This part turns a door lock's bolt spindle, and is the last gear of a small drive. Heights are from the underside of the case, on the spindle's axis. The double-D spindle needs a slot of 8 mm over the arcs and 4 mm over the flats, entered from the case's top face at 13 mm, where the part ends flush. Two bronze bushes guide it: one of 11 mm bore from 0.9 to 5.5 mm, one of 15 mm from 9.4 to 12.1, each 0.03 tighter once pressed in. An 11-tooth pinion drives it, module 0.6, 20 degrees, profile shift +0.5, 17.7 mm away and reaching up to 9.3 mm. Grease walls stand 14.9 mm from the axis. The worst torque is 2.5 N m, at a stop; 200,000 a year, greased.

The centre distance and module leave 59 teeth for the pair, so this gear has 48. At 2.5 N m they carry 2.5/0.0144 = 174 N, too much for plastic at this size. Gear, hub and journal are therefore one piece of sintered steel, hardened; there is no joint between teeth and spindle to work loose.

The teeth are shifted by -0.5 to suit the pinion, are 29.4 mm across, and run from 5.5 to 9.1 mm. The gear's lower face rests on one bush and its upper face stops at the other, with 0.3 mm of end play.

Pressing forms the slot right through, round a core rod. Hardening moves the sizes, so the journals are ground afterwards to 10.92 and 14.92 mm. At the slot's arcs the smaller journal keeps a wall of 1.46 mm. A small chamfer at the top leads the spindle in.

CAD program (CadQuery, mm):

```python
"""Output gear."""

from math import acos, cos, degrees, pi, radians, sin, sqrt, tan
import cadquery as cq

CASE_H = 13
HUB_D = 15
HUB_CHAMFER = 0.2
SLOT_D, SLOT_FLATS, SLOT_CHAMFER = 8, 4, 0.15  # double-D for the lock's spindle
JOURNAL_D = 11
HUB_FOOT = 0.2
BUSH_LIP = 0.9
LOWER_BUSH_L = 4.6
PUNCH_LAND = 0.1
JOURNAL_PLAY = 0.08
LEAD_IN = 0.2  # radius of the slot's corners
PRESSURE_ANGLE = 20
SHIFT = 0.5
BACKLASH = 0.05
LAST_MODULE = 0.6
OUTPUT_TEETH = 48
OUTPUT_W = 3.6
OUTPUT_Z = BUSH_LIP + LOWER_BUSH_L


def polar(radius, angle):
    return radius * cos(radians(angle)), radius * sin(radians(angle))


def gear_outline(module, teeth, shift=0.0, backlash=BACKLASH, addendum=1.0, dedendum=1.25):
    """Involute teeth with rounded roots; one tooth points along +x."""
    pitch_r = module * teeth / 2
    angle = radians(PRESSURE_ANGLE)
    base_r, tip_r, root_r = pitch_r * cos(angle), pitch_r + module * (addendum + shift), pitch_r - module * (dedendum - shift)
    thickness = module * (pi / 2 + 2 * shift * tan(angle)) - backlash

    def half_tooth(radius):
        roll = acos(min(1, base_r / radius))
        return degrees(thickness / 2 / pitch_r + tan(angle) - angle - tan(roll) + roll)

    foot_r = root_r + 0.25 * module
    radii = [foot_r + (tip_r - foot_r) * share for share in (0, 0.125, 0.25, 0.5, 0.75, 1)]
    step = 360 / teeth
    outline = cq.Workplane("XY").moveTo(*polar(foot_r, -half_tooth(foot_r)))
    for k in range(teeth):
        rising = [polar(r, k * step - half_tooth(r)) for r in radii]
        falling = [polar(r, k * step + half_tooth(r)) for r in reversed(radii)]
        outline = (
            outline.spline(rising[1:], includeCurrent=True)
            .threePointArc(polar(tip_r, k * step), falling[0])
            .spline(falling[1:], includeCurrent=True)
            .threePointArc(polar(root_r, (k + 0.5) * step), polar(foot_r, (k + 1) * step - half_tooth(foot_r)))
        )
    return outline.close()


def double_d(d, flats, corner):
    y = flats / 2
    x = sqrt((d / 2) ** 2 - y**2)
    return (
        cq.Sketch()
        .segment((-x, -y), (x, -y))
        .arc((x, -y), (d / 2, 0), (x, y))
        .segment((x, y), (-x, y))
        .arc((-x, y), (-d / 2, 0), (-x, -y))
        .assemble()
        .vertices()
        .fillet(corner)
        .reset()
    )


hub, journal, gear_top = (HUB_D - JOURNAL_PLAY) / 2, (JOURNAL_D - JOURNAL_PLAY) / 2, OUTPUT_Z + OUTPUT_W
land, c, mouth = PUNCH_LAND, HUB_CHAMFER, 2 * (PUNCH_LAND + SLOT_CHAMFER)

body = (
    cq.Workplane("XZ")
    .polyline([(0, HUB_FOOT), (journal - land - c, HUB_FOOT), (journal - land, HUB_FOOT + c), (journal, HUB_FOOT + c), (journal, gear_top),
               (hub, gear_top), (hub, CASE_H - c), (hub - land, CASE_H - c), (hub - land - c, CASE_H), (0, CASE_H)])
    .close()
    .revolve(360, (0, 0), (0, 1))
)
wheel = gear_outline(LAST_MODULE, OUTPUT_TEETH, -SHIFT).extrude(OUTPUT_W).translate((0, 0, OUTPUT_Z))
slot = cq.Workplane("XY").placeSketch(double_d(SLOT_D, SLOT_FLATS, LEAD_IN)).extrude(CASE_H)
slot_mouth = (
    cq.Workplane("XY", origin=(0, 0, CASE_H))
    .placeSketch(double_d(SLOT_D + mouth, SLOT_FLATS + mouth, LEAD_IN + mouth / 2))
    .extrude(-SLOT_CHAMFER, taper=45)
)

result = body.union(wheel).cut(slot_mouth).cut(slot)
```
